One carrier holds all the electrics of a toy robot and slides sideways into its body. The origin lies midway between the lower crank wheels: x across, y along, z up. It takes an LR03 cell (10.5 × 44.5 mm), changed from below, and a 6 × 17 mm motor along y, whose axis must lie at x = -5.9 and z = 3.3 to meet a crown gear at y = -1.2, 11.5 mm across and reaching from x = -9.25 to -3.45. A slide switch, 8.5 × 3.7 mm, is worked from below. The cell's lid hooks in at y = ±18.7 and takes a 2 mm screw at x = 11.1. Two contact plates, 8 × 0.4 mm, the one at the +y end with a 5.2 mm spring, and three 0.7 mm leads need places. The body's end grooves are 1.6 mm high from z = -6.1. Its side walls stand 23.6 mm apart inside, each with a notch at y = 0 that is 7 mm wide at z = -4.3 and 12.5 mm at z = -9, where it is open below. Crank wheels with 11.9 mm recesses turn at y = ±16.2, their backs at x = ±10.2. Gears reach down to z = 4.7 in the middle. Decorative legs plug in at x = ±18.1 on 4.7 mm pegs and may be pulled with 5 N, 31 mm out. 100,000 a year, assembled by children.

Width is the hard limit: 20.4 mm between the wheels. Cell and motor lie side by side, and the sum just closes: 1.1 wall, 10.8 bay, 1.1 wall, 5.9 tray and 1.3 wall make 20.2 mm. That is at the floor; the draft opens the tray to 6.15 mm at the motor's axis, so the 6 mm motor goes in.

The cell bay opens downward and the motor's tray upward, so the two mould halves form them without crossing. I use ABS because nearly everything clicks in: the motor into two saddles, the switch under two barbs, each contact past a pip on a tongue, and the leads in forks. A gap in the side wall lets the crown gear reach the motor.

End tabs 1.4 mm thick run in the body's grooves. Discs on the sides back the crank wheels with 0.1 mm of float, and a low ring on each centres its wheel until the body is shut. Those rings need a slide in each side of the mould. Lugs 7.5 mm deep carry the decorative legs, each with a key groove against turning.

A toy with changeable cells must carry marks for polarity and voltage, and both ends of the bay take the same plate, so without marks only the spring would hint which way the cell goes. +, 1.5 V and − are therefore sunk 0.3 mm into the bay's 1.1 mm roof, with the + toward -y. They are 4 mm high, read from below with the cell out, and leave 0.8 mm of roof. Raised marks would foul the cell: the bay is 10.7 mm high above the lid, 0.2 mm more than the thickest cell.

The part in CadQuery (millimetres):

```python
"""Battery box."""

import cadquery as cq
from math import radians, sqrt, tan

UPPER, LOWER = (12.6, 16), (16.2, 0)  # crank wheels
DRAFT, SHUT_OFF = 0.6, 3.5  # lean of walls, and of faces where steel meets steel
GRIP, LEAD_IN, BARB = 0.04, 0.3, 0.2  # interference, chamfer and catch of pushed-on pieces
MODULE, SHIFT = 0.4, 0.25  # reduction gears; the motor's pinion is shifted out, the rings in
PINION_TEETH = 9
RING_TEETH = 30
OUTPUT_TEETH = 34
PINION_SHIFT = 0.4
ROD_D = 1.5
GEAR_BORE = 1.56
STAGE = MODULE * ((RING_TEETH + PINION_TEETH) / 2 + PINION_SHIFT - SHIFT) - (GEAR_BORE - ROD_D) / 2  # centre distance; the bores' play opens it
ROD_STAGGER = 2.4
CROWN_Y = -1.2
MESH_SPREAD = 360 * 14 / (RING_TEETH + OUTPUT_TEETH)  # a whole number of teeth, so that both output gears mesh in step
HIGH_ROD = (0, UPPER[1] + UPPER[0] / tan(radians(MESH_SPREAD)))
LOW_ROD = (-ROD_STAGGER, HIGH_ROD[1] - sqrt(STAGE**2 - ROD_STAGGER**2))
CROWN_ROD = (CROWN_Y, LOW_ROD[1] - sqrt(STAGE**2 - (ROD_STAGGER + CROWN_Y) ** 2))
END_PLAY = 0.15
CROWN_X = -9.25
CROWN_L = 5.8
WHEEL_POCKET_D = 11.9
HALF_W = 13
WALL = 1.2
BODY_BOTTOM = -9
POST_D = 4.4
PILOT_D = 1.7
BOX_L, BOX_W, BOX_TOP, BOX_WALL, BOX_PARTING = 25.7, 10.1, 4, 1.1, -6  # half length, half width
BOX_FLOOR = BODY_BOTTOM + WALL
BAY_W, BAY_L, BAY_X, CELL_Z = 10.8, 23.1, 3.6, -2.5  # takes an IEC LR03 cell, 10.5 x 44.5 at most
CELL_L = 44.3
MID_WALL = BAY_X - BAY_W / 2 - BOX_WALL  # its face on the motor's side
LID_EDGE = MID_WALL + 0.6
TAB_W, TAB_L, TAB_T = 7.6, 1.3, 1.4  # tabs in the grooves of the body
LUG_X, LUG_D, LUG_BORE, LUG_TOP, LUG_BOTTOM = 18.1, 7, 4.75, -4.5, -12  # lugs for the decorative legs
KEY_W, KEY_L, KEY_H = 1.6, 3.6, 2.3  # a decorative leg's key in the lug's neck
BACKING_D, BACKING_T, GUIDE_D, GUIDE_H = 13.8, 1.1, WHEEL_POCKET_D - 0.5, 0.8  # discs back the lower crank wheels; a ring on each centres its wheel until the body is shut
LID_SCREW_X = 11.1
LID_TAB_Y = 18.7
LID_TAB_W = 3.6
LID_SLIDE = 1.3
MOTOR_X = -5.9
MOTOR_Y = 7.4
MOTOR_D = 6
SADDLES = (12, 22)
MOTOR_STOP = 4.7
WIRE_D, WIRE_Z, WIRE_LOW, CLIP_T = 0.7, -2.2, -4, 1.1  # the white lead lies under the motor, and lower under the crown gear
ROOF_CLIP_X, RED_CLIP_Y, BLACK_CLIP_Y, WHITE_CLIPS = -0.9, -21.4, 22.9, (CROWN_Y - 2.6, CROWN_Y + 2.6)
SWITCH_Y = -11.2
SWITCH_L = 8.5
SWITCH_W = 3.7
SWITCH_H = 3.5
SWITCH_FRAME, SWITCH_CLIP_W = (6.6, 10.8, 0.5), 2.2  # raised frame round the lever: across, along, high
PLATE_W = 8
PLATE_T = 0.4
BUMP_H = 0.8
WIRE_HOLE_UP = 7.3
CATCH_UP = 4.8
PIP = 0.35
CONTACT_WAY, PIP_TONGUE, PIP_ROOT = 6, 2.6, -4.4  # width of the way in; the tongue that carries the pip
PLATE_Y = BOX_L - WALL
CELL_END = -PLATE_Y + PLATE_T + BUMP_H + CELL_L
MARK_DEPTH = 0.3
BAY_MARKS = [  # +, 1.5 V and - in the bay's roof, seen from below: along y, and across from the bay's middle
    [(-16.4, -2), (-15.6, -2), (-15.6, -0.4), (-14, -0.4), (-14, 0.4), (-15.6, 0.4), (-15.6, 2), (-16.4, 2), (-16.4, 0.4), (-18, 0.4), (-18, -0.4), (-16.4, -0.4)],
    [(-5.4, -2), (-4.6, -2), (-4.6, 2), (-5.2, 2), (-6.4, 1.2), (-6.4, 0.4), (-5.4, 1)],
    [(-3.6, -2), (-2.8, -2), (-2.8, -1.2), (-3.6, -1.2)],
    [(-1.8, -2), (0.8, -2), (0.8, 0.4), (-1, 0.4), (-1, 1.2), (0.8, 1.2), (0.8, 2), (-1.8, 2), (-1.8, -0.4), (0, -0.4), (0, -1.2), (-1.8, -1.2)],
    [(4, -2), (4.8, -2), (6.2, 2), (5.3, 2), (4.4, -0.7), (3.5, 2), (2.6, 2)],
    [(14, -0.4), (18, -0.4), (18, 0.4), (14, 0.4)],
]


def both_ways(half):
    """A whole outline from its half on the positive side of the first axis."""
    return half + [(-u, v) for u, v in reversed(half) if u]


def outline(points, z):
    """A closed wire through points at a level."""
    return cq.Wire.makePolygon([(x, y, z) for x, y in points], close=True)


def oblong(x0, x1, y0, y1, z):
    (x0, x1), (y0, y1) = sorted((x0, x1)), sorted((y0, y1))
    return outline([(x0, y0), (x1, y0), (x1, y1), (x0, y1)], z)


def loft(wires):
    return cq.Workplane(obj=cq.Solid.makeLoft(wires, True))


def block(x0, x1, y0, y1, z, height, taper=0):
    """An upright block from level z; a positive taper narrows it towards its far end."""
    (x0, x1), (y0, y1) = sorted((x0, x1)), sorted((y0, y1))
    if not taper:
        return cq.Workplane("XY", origin=((x0 + x1) / 2, (y0 + y1) / 2, z)).rect(x1 - x0, y1 - y0).extrude(height)
    t = abs(height) * tan(radians(taper))
    return loft([oblong(x0, x1, y0, y1, z), oblong(x0 + t, x1 - t, y0 + t, y1 - t, z + height)])


def peg(diameter, start, end, taper):
    """A round, tapered boss or bore with the given diameter at its start."""
    axis = cq.Vector(end) - cq.Vector(start)
    far = diameter / 2 - axis.Length * tan(radians(taper))
    return cq.Workplane(obj=cq.Solid.makeCone(diameter / 2, far, axis.Length, cq.Vector(start), axis))


def across(x):
    return cq.Workplane("YZ", origin=(x, 0, 0))


def pip_groove():
    """Lets the core reach the underside of the pip."""
    ledge = CELL_Z + CATCH_UP - 0.5
    wider, deeper = ((ledge - BODY_BOTTOM) * tan(radians(angle)) for angle in (SHUT_OFF, DRAFT))
    return loft([oblong(-0.55 - w, 0.55 + w, CELL_END - w, PLATE_Y + 0.06 + d, z) for z, w, d in ((ledge, 0, 0), (BODY_BOTTOM, wider, deeper))])


def contact_slot():
    """The room for a contact at the rear of the bay: it slides in from above, with its wire, past a pip on a tongue of the end wall."""
    grip, half, foot_z, pip = PLATE_W / 2 - GRIP, CONTACT_WAY / 2, CELL_Z - PLATE_W / 2, CELL_Z + CATCH_UP
    slot = loft([oblong(-grip - t, grip + t, PLATE_Y - PLATE_T - t, PLATE_Y + t, z) for z, t in ((foot_z, 0), (foot_z + 2.8, 0), (BOX_TOP, 0.08))])
    slot = slot.union(block(-half, half, CELL_END - 1, PLATE_Y - PLATE_T + 0.1, BOX_TOP, BOX_FLOOR - BOX_TOP, -DRAFT))
    slot = slot.union(block(-half - 0.15, half + 0.15, CELL_END, PLATE_Y - PLATE_T + 0.25, BOX_FLOOR, -WALL))
    for way in (-1, 1):
        slot = slot.union(block(way * PIP_TONGUE / 2, way * (PIP_TONGUE / 2 + 0.7), PLATE_Y - 0.1, BOX_L, PIP_ROOT, BOX_TOP - PIP_ROOT, -DRAFT))
    ramp = [(PLATE_Y + 0.2, pip - 0.5), (PLATE_Y - PIP, pip - 0.5), (PLATE_Y - PIP, pip - 0.2), (PLATE_Y + 0.2, pip + 0.9)]
    slot = slot.cut(across(0).polyline(ramp).close().extrude(0.5, both=True))
    return slot.union(pip_groove())


def clip_window(way):
    """Lets the core reach the underside of a barb that holds the switch."""
    ledge, half, end = BOX_FLOOR + SWITCH_H + 0.05, SWITCH_CLIP_W / 2 + 0.05, SWITCH_L / 2
    wider, deeper = ((ledge - BODY_BOTTOM) * tan(radians(angle)) for angle in (SHUT_OFF, DRAFT))
    rows = ((ledge, 0, 0), (BODY_BOTTOM, wider, deeper))
    return loft([oblong(MOTOR_X - half - w, MOTOR_X + half + w, SWITCH_Y + way * (end - 0.7 - w), SWITCH_Y + way * (end + 0.06 + d), z) for z, w, d in rows])


def lead_clip(place, base, wire_z, turn=0):
    """A fork that a lead is pressed into; turn 0 is for a lead along y."""
    half, top = WIRE_D / 2, wire_z + 0.7
    notch = both_ways([(half, wire_z - half), (half, top - LEAD_IN), (half + LEAD_IN, top)])
    clip = block(-half - CLIP_T, half + CLIP_T, -CLIP_T / 2, CLIP_T / 2, base, top - base, DRAFT)
    clip = clip.cut(cq.Workplane("XZ").polyline(notch).close().extrude(CLIP_T, both=True))
    return clip.rotate((0, 0, 0), (0, 0, 1), turn).translate((*place, 0))


inner_l, bay0, bay1 = PLATE_Y - 0.1, BAY_X - BAY_W / 2, BAY_X + BAY_W / 2
tray0, motor_z, roof = MOTOR_X - MOTOR_D / 2 + 0.08, CROWN_ROD[1], BOX_TOP - BOX_WALL

box = block(-BOX_W, BOX_W, -BOX_L, BOX_L, BOX_PARTING, BOX_TOP - BOX_PARTING, DRAFT)
box = box.union(block(-BOX_W, BOX_W, -BOX_L, BOX_L, BOX_PARTING, BODY_BOTTOM - BOX_PARTING, DRAFT))
box = box.union(block(-TAB_W / 2, TAB_W / 2, -BOX_L - TAB_L, BOX_L + TAB_L, BOX_PARTING, TAB_T))
box = box.union(block(WALL + 0.05 - HALF_W, HALF_W - WALL - 0.05, -7.5, 7.5, BOX_FLOOR, BOX_PARTING - BOX_FLOOR))  # shoulders
for way in (-1, 1):  # lugs for the decorative legs
    necks = []
    for z, half in ((BOX_FLOOR, 4.2), (BOX_PARTING, 4.2), (LUG_TOP, 3.3)):
        neck = [(9.2, -half), (14.2, -half), (LUG_X - 1, -3), (LUG_X - 1, 3), (14.2, half), (9.2, half)]
        necks.append(outline([(way * u, v) for u, v in neck][::way], z))
    box = box.union(loft(necks))
    x, bore = way * LUG_X, LUG_BORE / 2
    for z in (LUG_TOP, LUG_BOTTOM):
        box = box.union(peg(LUG_D, (x, 0, BOX_PARTING), (x, 0, z), DRAFT))
    box = box.cut(peg(LUG_BORE, (x, 0, LUG_BOTTOM), (x, 0, LUG_TOP), -DRAFT))
    box = box.cut(peg(2 * (bore + 0.35), (x, 0, LUG_TOP), (x, 0, LUG_TOP - LEAD_IN - 0.1), 40))
    box = box.cut(block(way * (LUG_X - KEY_L), x, -KEY_W / 2, KEY_W / 2, LUG_TOP, -KEY_H))
    for end in (-1, 1):  # behind each lower crank wheel
        face = (way * BOX_W, end * LOWER[0], LOWER[1])
        rim = (way * (BOX_W + GUIDE_H), end * LOWER[0], LOWER[1])
        box = box.union(cq.Workplane("YZ", origin=face).circle(BACKING_D / 2).extrude(-way * BACKING_T))
        box = box.union(peg(GUIDE_D, face, rim, 10))
        box = box.cut(peg(GUIDE_D - 2, face, rim, -10))

# Cell bay, open below, with the lid's seat and a slot for each contact
box = box.cut(block(LID_EDGE - 0.1, BOX_W + 1, -BAY_L, BAY_L, BODY_BOTTOM, WALL))
box = box.cut(block(bay0, bay1, -BAY_L, BAY_L, BOX_FLOOR, roof - BOX_FLOOR, DRAFT))
slot = contact_slot()
for turn in (0, 180):
    box = box.cut(slot.rotate((0, 0, 0), (0, 0, 1), turn).translate((BAY_X, 0, 0)))
for points in BAY_MARKS:  # sunk, so that they clear the cell
    plane = cq.Plane(origin=(BAY_X, 0, roof + MARK_DEPTH), xDir=(0, 1, 0), normal=(0, 0, -1))
    box = box.cut(cq.Workplane(plane).polyline(points).close().extrude(2 * MARK_DEPTH))
box = box.union(cq.Workplane("XY", origin=(LID_SCREW_X, 0, BOX_FLOOR)).circle(POST_D / 2).extrude(-WALL))
box = box.cut(peg(PILOT_D - 0.1, (LID_SCREW_X, 0, BODY_BOTTOM), (LID_SCREW_X, 0, LUG_TOP), DRAFT))

# Tray for switch and motor, open above
box = box.cut(block(tray0, MID_WALL, -inner_l, inner_l, BOX_FLOOR, BOX_TOP - BOX_FLOOR, -DRAFT))
box = box.union(block(MID_WALL - 0.8, MID_WALL + 0.3, -inner_l - 0.3, inner_l + 0.3, BOX_FLOOR, BOX_WALL))  # ties the floor to the middle wall
gap = [(CROWN_Y + y, z) for y, z in both_ways([(5.5, LUG_TOP), (6.5, BOX_TOP)])]
box = box.cut(across(-BOX_W - 1).polyline(gap).close().extrude(2.5))  # gap for the crown gear
box = box.cut(block(MOTOR_X - 1.9, MOTOR_X + 1.9, inner_l - 0.5, BOX_L, WIRE_Z - WIRE_D, BOX_TOP - WIRE_Z + WIRE_D, -DRAFT))  # way for the leads; its edges stop the motor
box = box.union(block(CROWN_X + CROWN_L + END_PLAY, MID_WALL + 0.3, CROWN_Y - 1.3, CROWN_Y + 1.3, BOX_TOP, BOX_FLOOR - BOX_TOP, -DRAFT))  # stops the crown gear and its rod
for y, seat, lip in ((MOTOR_Y - 0.55, MOTOR_STOP, 0), *((y, MOTOR_D - 2 * GRIP, BARB) for y in SADDLES)):  # the motor's stop and two clips
    if lip:
        box = box.union(block(0.15 - BOX_W, MID_WALL + 0.9, y - 0.45, y + 0.45, BOX_TOP, 1))
    box = box.union(block(tray0 - 0.3, MID_WALL + 0.3, y - 0.45, y + 0.45, BOX_TOP, BOX_FLOOR - BOX_TOP, -DRAFT))
    wire_drop = motor_z - WIRE_Z + WIRE_D
    opening = (
        cq.Sketch()
        .circle(seat / 2)
        .push([(0, 2)])
        .rect(seat - 2 * lip, 4)
        .reset()
        .push([(0, -wire_drop / 2)])
        .rect(WIRE_D, wire_drop)  # grips the white wire
        .reset()
        .clean()
    )
    box = box.cut(cq.Workplane("XZ", origin=(MOTOR_X, y, motor_z)).placeSketch(opening).extrude(0.7, both=True))
for way in (-1, 1):  # the switch lies between two ribs and two clips
    end, top, side = way * SWITCH_L / 2, BOX_FLOOR + SWITCH_H + 0.05, MOTOR_X + way * SWITCH_W / 2
    box = box.union(block(side, side + way * 1.5, SWITCH_Y - 3.4, SWITCH_Y + 3.4, BOX_FLOOR, 2.2))
    box = box.union(block(MOTOR_X - 1.9, MOTOR_X + 1.9, SWITCH_Y + end, SWITCH_Y + end + way * 1.15, BOX_FLOOR, top + 1 - BOX_FLOOR, DRAFT))
    barb = [(0.2, top + 1), (-BARB, top + 0.3), (-BARB, top), (0.2, top)]
    barb = [(SWITCH_Y + end + way * u, z) for u, z in barb]
    box = box.union(across(MOTOR_X).polyline(barb).close().extrude(SWITCH_CLIP_W / 2, both=True))
for way in (-1, 1):
    box = box.cut(clip_window(way))
box = box.cut(block(MOTOR_X - 1.25, MOTOR_X + 1.25, SWITCH_Y - 2.2, SWITCH_Y + 2.2, BODY_BOTTOM, WALL))
frame_w, frame_l, frame_h = SWITCH_FRAME  # frame round the lever
lever = (MOTOR_X, SWITCH_Y, BODY_BOTTOM)
frame = cq.Workplane("XY", origin=lever).rect(frame_w, frame_l).extrude(-frame_h).edges("|Z").fillet(1.2)
frame = frame.cut(cq.Workplane("XY", origin=lever).rect(frame_w - 1.6, frame_l - 1.6).extrude(-frame_h).edges("|Z").fillet(0.4))
box = box.union(frame)
box = box.union(lead_clip((ROOF_CLIP_X, RED_CLIP_Y), BOX_TOP, CELL_Z + WIRE_HOLE_UP, turn=90))
box = box.union(lead_clip((ROOF_CLIP_X, BLACK_CLIP_Y), BOX_TOP, CELL_Z + WIRE_HOLE_UP))
for y in WHITE_CLIPS:
    box = box.union(lead_clip((MOTOR_X, y), BOX_FLOOR, WIRE_LOW))
for way in (-1, 1):  # windows for the lid's tabs
    sides = [way * LID_TAB_Y + v for v in (-LID_TAB_W / 2 - 0.2, LID_TAB_W / 2 + 0.2)]
    box = box.cut(block(MID_WALL - LID_SLIDE, bay0 + 0.2, *sides, BOX_FLOOR, WALL + 0.2))
    box = box.cut(block(MID_WALL, bay0 + 0.2, *sides, BOX_FLOOR, -WALL))

result = box
```
